- Centre block of a small universal joint that carries 450 N of push or pull and bends up to 50°.
- Datum: the joint's centre, where both pin axes meet at right angles.
- First fork: slot 8.02 mm wide. A 4.5 mm pin, 13 mm long, turns in this fork's ears and has a 3.2 mm cross hole at its middle.
- Second fork: slot 8.06 mm wide. A 3 mm dowel is pressed into this fork's ears and goes through the first pin's cross hole.
- Both slots' floors lie 7.9 mm from the centre.
- Play allowed on each turning pin: 0.02 mm.
- PTFE grease. Yearly need: 120.

One pin turns in its fork, so it must be fixed in the block: a 4.49 mm bore makes it a press fit. The other pin is fixed in its fork, so the block turns on it, in a 3.02 mm bore. The dowel bears only outside the thick pin, about 1.5 mm on each side: 450 / (3 × 2 × 1.5) = 50 MPa on a moving surface. I therefore use 420 stainless, milled from square bar, drilled in a jig and hardened, with the sides and bores ground last.

The block is 8 × 8 mm to fill both slots and 7 mm high, which leaves 1.25 mm of steel over the press bore. The upright edges are rounded to 1 mm and the others chamfered, so it enters the slots easily. Small countersinks lead the pins in.

The model, in FreeCAD:

```python
"""Cross. Hardened centre block: the cross pin is pressed through it along x, and it turns on the dowel along y."""

import FreeCAD as App
import Part
from FreeCAD import Vector

LEAD_IN = 0.4
CROSS_WIDE, CROSS_HIGH, CROSS_HOLE, CROSS_SEAT = 8, 7, 3.02, 4.49  # it turns on the dowel, and the cross pin is pressed into its seat

part = Part.makeBox(CROSS_WIDE, CROSS_WIDE, CROSS_HIGH, Vector(-CROSS_WIDE / 2, -CROSS_WIDE / 2, -CROSS_HIGH / 2))
part = part.makeFillet(1, [e for e in part.Edges if abs(e.CenterOfMass.z) < 1e-4])
part = part.makeChamfer(LEAD_IN, [e for e in part.Edges if abs(abs(e.CenterOfMass.z) - CROSS_HIGH / 2) < 1e-4])
for axis, hole in ((Vector(1, 0, 0), CROSS_SEAT), (Vector(0, 1, 0), CROSS_HOLE)):
    part = part.cut(Part.makeCylinder(hole / 2, CROSS_WIDE, axis * (-CROSS_WIDE / 2), axis))
    part = part.cut(Part.makeCone(hole / 2, hole / 2 + LEAD_IN / 2, LEAD_IN / 2, axis * (CROSS_WIDE / 2 - LEAD_IN / 2), axis))

result = part
Part.show(result)
```
